Each hip of a posable toy has a cap that keeps the leg in the body and gives it click positions, no more than 20 degrees apart, that hold 0.11 N m. It fits the end of the leg's 12 mm hub, which has a hexagonal socket 8.2 mm across flats and 2.5 mm deep with a 2.0 mm pilot hole for a 2.6 mm screw (head 4.9 x 2.2 mm); round the hub, a ring that can't turn is pressed toward the cap with 15 N and has six equal teeth with 45 degree flanks, 0.7 mm high and 0.6 mm wide at the crest, between radii of 8.5 and 10.9 mm. A moving link passes 3.2 mm from the hub's end, and 200,000 caps are needed a year.

Six teeth need a number of notches that six divides. Eighteen would just reach the 20 degree limit; 24 give 15 degrees. Thirty don't fit: a notch is 1.8 mm wide at the face, and at a radius of 8.2 mm their pitch would be 1.7 mm.

With 45 degree flanks, 15 N at a mean radius of 9.7 mm holds 0.15 N m before friction. The notch floor is 0.4 mm wide against the tooth's 0.6, so the teeth seat on their flanks without backlash.

The disc is 23 mm across and 2 mm thick, which leaves 1.2 mm to the link. The screw's head sinks into a well that reaches up into the key, so it doesn't stick out. The key is 8.26 mm across flats and 2.3 mm long: it presses in tight and carries the torque, while the screw only holds. It is injection moulded in ABS, with every feature open to one side or the other.

CAD program (CadQuery, mm):

```python
"""Hip cap. Z = 0 is the face toward the link; the hub's end lies at Z = 2, and the key points up from there."""

import math
import cadquery as cq

SLIGHT = 0.6  # draft on ribs, posts and holes
LEAD = 0.3  # lead-in chamfer
CLEAR = 2.9
WELL = 5.3

HIP_KEY, HIP_KEY_DEPTH, HIP_KEY_TIGHT = 8.2, 2.5, 0.06  # a hexagon, across its flats
HIP_CAP, HIP_CAP_THICKNESS, HIP_WELL_DEPTH = 23, 2, 2.3
CLICKS = 24
CLICK_DEPTH = 0.6
CLICK_FROM = 8.2


def clicks(count, z, height, crest, start, end):
    """Radial ridges with 45 degree flanks: their crests lie height above z, or below it if that is negative."""
    foot, root = crest / 2 + abs(height) + 0.1, z - math.copysign(0.1, height)
    ridge = (
        cq.Workplane("YZ", origin=(start, 0, 0))
        .polyline([(-foot, root), (foot, root), (crest / 2, z + height), (-crest / 2, z + height)])
        .close()
        .extrude(end - start)
    )
    return [ridge.rotate((0, 0, 0), (0, 0, 1), k * 360 / count) for k in range(count)]


def hip_cap_well():
    wide = WELL / 2 + HIP_WELL_DEPTH * math.tan(math.radians(SLIGHT))
    return cq.Workplane(obj=cq.Solid.makeCone(wide, WELL / 2, HIP_WELL_DEPTH))


top = HIP_CAP_THICKNESS + HIP_KEY_DEPTH - 0.2
key = (
    cq.Workplane("XY", origin=(0, 0, 1))
    .polygon(6, 2 * (HIP_KEY + HIP_KEY_TIGHT) / math.sqrt(3))
    .extrude(top - 1)
    .faces(">Z")
    .edges()
    .chamfer(LEAD)
)

cap = cq.Workplane("XY").circle(HIP_CAP / 2).extrude(HIP_CAP_THICKNESS)
for groove in clicks(CLICKS, HIP_CAP_THICKNESS, -CLICK_DEPTH - 0.1, 0.4, CLICK_FROM, HIP_CAP):
    cap = cap.cut(groove)

result = (
    cap.union(key)
    .cut(hip_cap_well())
    .faces(">Z")
    .workplane(origin=(0, 0, 0))
    .hole(CLEAR)
)
```
